- A servo motor of 73 kg stands on this piece, with its shaft 112 mm above the machine bed.
- Datum: bed surface z = 0; x from the motor's flange face to the rear; y across from the axis.
- Motor body: flat underside at z = 17, x = 25 to 417, 128 mm wide; above that it is 190 mm wide. M10 threads, 16.5 mm deep, at y = ±54, x = 71, 221, 371. Two 8 mm dowels stand 10 mm out at (111, −54) and (331, 54).
- Rear shield: x = 417 to 500, underside at z = 17.5; it must not be loaded.
- Bed: four M12 bolts, tightened from above, with 20 mm adjustment along x.
- Room: x = 0 to 520, 320 mm wide.
- Loads: 204 N m about the shaft; 3,000 N radial, in any direction, at x = −61.
- Oil, water, 40 °C air; heat should pass to the bed.
- 200 a year.

The thickness follows from the heights: 17 mm. Both faces set the shaft height, so the foot is milled from 6061-T6 plate and faced on both sides. Aluminium also leads heat into the bed.

It is 462 × 282 mm. The M12 slots lie at y = ±118, clear of the 95 mm half body, so a spanner reaches them. They are 14 × 38 mm and give 26 mm of travel.

Six M10 heads are sunk 11 mm from below, which leaves 6 mm under each. The worst case is the shaft end pulled upward: about the body's rear end, the two front screws carry 3,000 × 478 / 346 = 4,140 N. Around a 16 mm head that shears the 6 mm web at 7 MPa, or 9 with peak torque.

Dowel holes go right through with 0.2 mm play. They set the foot straight, and the screws hold it. The plate's top is flat, so the rear shield stays 0.5 mm clear.

The part in FreeCAD (millimetres):

```python
"""Foot. Lies as in the product: x along the shaft from its front edge, z up from the floor."""

import FreeCAD as App
import Part
from FreeCAD import Vector

CLEARANCE = {3: 3.4, 4: 4.5, 5: 5.5, 6: 6.6, 10: 11.0}
COUNTERBORE = {5: 10.0, 6: 11.0, 10: 17.0}
DOWEL_PLAY = 0.2
FRAME = 190.0
LOBE = 54.0
M10_SINK = 11.0
SHAFT_HEIGHT = 112.0
FOOT_T = SHAFT_HEIGHT - FRAME / 2
FOOT_AT, FOOT_L, FOOT_W, FOOT_R = 32.0, 462.0, 282.0, 2.0
FOOT_SLOTS = [(at - FOOT_AT, side * 118.0) for at in (78.0, 426.0) for side in (-1, 1)]
FOOT_SLOT_L, FOOT_SLOT_W = 38.0, 14.0
FOOT_SCREWS = [(side * LOBE, at) for at in (71.0, 221.0, 371.0) for side in (-1, 1)]
FOOT_DOWELS = [(-LOBE, 111.0), (LOBE, 331.0)]
FOOT_DOWEL_D = 8.0


def slot(x, y):
    r = FOOT_SLOT_W / 2
    a = FOOT_SLOT_L / 2 - r
    p1, p2 = Vector(x - a, y - r, 0), Vector(x + a, y - r, 0)
    p3, p4 = Vector(x + a, y + r, 0), Vector(x - a, y + r, 0)
    wire = Part.Wire([
        Part.LineSegment(p1, p2).toShape(),
        Part.Arc(p2, Vector(x + a + r, y, 0), p3).toShape(),
        Part.LineSegment(p3, p4).toShape(),
        Part.Arc(p4, Vector(x - a - r, y, 0), p1).toShape(),
    ])
    return Part.Face(wire).extrude(Vector(0, 0, FOOT_T))


foot = Part.makeBox(FOOT_L, FOOT_W, FOOT_T, Vector(0, -FOOT_W / 2, 0))
foot = foot.makeFillet(FOOT_R, [e for e in foot.Edges if e.BoundBox.ZLength > FOOT_T / 2])

for x, y in FOOT_SLOTS:
    foot = foot.cut(slot(x, y))
for y, at in FOOT_SCREWS:
    base = Vector(at - FOOT_AT, y, 0)
    foot = foot.cut(Part.makeCylinder(CLEARANCE[10] / 2, FOOT_T, base))
    foot = foot.cut(Part.makeCylinder(COUNTERBORE[10] / 2, M10_SINK, base))
for y, at in FOOT_DOWELS:
    foot = foot.cut(Part.makeCylinder((FOOT_DOWEL_D + DOWEL_PLAY) / 2, FOOT_T, Vector(at - FOOT_AT, y, 0)))

result = foot
Part.show(result)
```
